Two live charging pads must sit on the rear of a robot without touching its steel cover, which is 1.5 mm thick. Your part holds them there from behind the cover. Take the middle between the pads as the datum, y sideways.

The pads are 36 wide and 18 high, at y = ±26, and carry 15 A at up to 30 V. Each has two M4 studs, at 9 to either side of its middle. The studs run in bought brass sleeves, 7 outside and 16 long, which take the clamping force through your part. The cover can have any opening you need, and has screw holes of 4.5 at y = ±57. The charging station presses each pad with about 20 N. The pads should stand clear of the cover's outer face. Indoors; 60 a year.

The part has to insulate, and at 60 a year it is milled from acetal, which needs no mould.

A plate of 130 x 36 x 14 lies behind the cover, and a boss of 100 x 26 x 2 comes out through it. The boss is 0.5 mm higher than the cover is thick, so the pads rest on plastic and clear the steel. Around the pads it leaves a rim of 6 mm at the ends and 4 mm above and below. The pads themselves are 16 mm apart.

Plate and boss together are 16 thick, the length of the sleeves. Thicker plastic would take the clamp itself, so the plate's back is milled down until the sleeves stand flush or up to 0.1 mm proud. The clamp then runs through brass, and the plastic cannot creep and loosen the studs. The four sleeve holes are 7.2. Two M4 threads at y = ±57 go through the 14 mm plate, so the cover's screws need no nuts.

The part in CadQuery (millimetres):

```python
"""Charge block. The origin is the middle between the pads, on the cover's inner face; x runs sideways (the brief's y), y up and z out through the cover."""

import cadquery as cq

SIDES = (1, -1)  # the two directions along x
CHARGE_BLOCK = (130, 36, 14)
CHARGE_BOSS = (100, 26, 2)
CHARGE_SCREW_Y, CHARGE_PAD_Y, PAD_SCREW_Y, CHARGE_CORNER = 57, 26, 9, 4
PAD_SLEEVE_HOLE = 7.2

PAD_SCREWS = [(s * CHARGE_PAD_Y + u * PAD_SCREW_Y, 0) for s in SIDES for u in SIDES]

(length, width, thick), (boss_l, boss_w, boss_h) = CHARGE_BLOCK, CHARGE_BOSS
block = (
    cq.Workplane("XY")
    .rect(length, width)
    .extrude(-thick)
    .edges("|Z")
    .fillet(CHARGE_CORNER)
)
boss = (
    cq.Workplane("XY")
    .rect(boss_l, boss_w)
    .extrude(boss_h)
    .edges("|Z")
    .fillet(CHARGE_CORNER)
)
pad_holes = (
    cq.Workplane("XY", origin=(0, 0, -thick))
    .pushPoints(PAD_SCREWS)
    .circle(PAD_SLEEVE_HOLE / 2)
    .extrude(thick + boss_h)
)
screw_holes = (
    cq.Workplane("XY", origin=(0, 0, -thick))
    .pushPoints([(s * CHARGE_SCREW_Y, 0) for s in SIDES])
    .circle(4 / 2)
    .extrude(thick)
)

result = block.union(boss).cut(pad_holes).cut(screw_holes)
```
